Flight electronics in a VTOL drone must be shielded from the rotors' vibration. They share one carrier, which stands on four soft dampers under the canopy.

- Datum: x forward, y = 0 on the centre plane.
- Dampers at x = -66 and -32, y = ±21. Each buttons into a hole by a 4 mm neck that is 2 mm long, and has a stiffness of 0.6 N/mm.
- To be carried, 39 g in all: autopilot, 44 x 29 mm, at x = -68; satellite receiver with compass, 20 x 20 mm, as far forward as x = -4; airspeed sensor, 18 x 14 mm, between them; two radios, 18 x 11 and 24 x 11 mm, at x = -49, y = 22 and -22.
- Units are stuck down with foam tape.
- Free half-width: 35 mm back to x = -100, 28 mm at x = 10.
- Front rotors turn at about 7,000 rpm, or 117 Hz, at their full thrust of 29 N, and at about 4,700 rpm, or 78 Hz, in hover, where each carries 13 N.
- Nothing may disturb the compass or the antennas.
- 100 a year.

Compass and antennas rule out steel and argue against any conducting sheet, so the tray is ABS. It is flat, and a laser cuts it without tooling.

The damper's neck fixes the thickness at 2 mm, and its four holes are 4 mm. The outline is 56 mm wide where the autopilot and radios sit, then narrows to 26 mm at x = 10, where only the satellite receiver needs support. The corners are rounded. Two 14 mm holes lie on the centre line.

The tray weighs about 11 g, so some 50 g swings on 4 x 0.6 = 2.4 N/mm. That gives √(2400/0.05)/2π = 35 Hz, less than a third of the rotors' 117 Hz at full thrust, and about a tenth of the vibration comes through. In hover, at 78 Hz, it is 1/((78/35)² - 1), or about a quarter. A thinner plate would rattle in the dampers' necks.

The part in CadQuery (millimetres):

```python
"""Avionics tray."""

import cadquery as cq

POSTS = ((-66, 21), (-32, 21))
DAMPER_NECK = 4
TRAY_T = 2
TRAY_SHAPE = [(-96, 28, 6), (-26, 28, 10), (10, 13, 4)]
TRAY_WINDOWS, TRAY_WINDOW_D = (-78, -58), 14

corners = [(x, y) for x, y, _ in TRAY_SHAPE] + [(x, -y) for x, y, _ in TRAY_SHAPE[::-1]]
tray = cq.Workplane("XY").polyline(corners).close().extrude(TRAY_T)
for x, _, r in TRAY_SHAPE:
    tray = tray.edges("|Z").filter(lambda e: abs(e.Center().x - x) < 0.01).fillet(r)

tray = (
    tray.faces(">Z")
    .workplane(origin=(0, 0, 0))
    .pushPoints([(x, side * y) for x, y in POSTS for side in (1, -1)])
    .hole(DAMPER_NECK)
    .faces(">Z")
    .workplane(origin=(0, 0, 0))
    .pushPoints([(x, 0) for x in TRAY_WINDOWS])
    .hole(TRAY_WINDOW_D)
)

result = tray
```
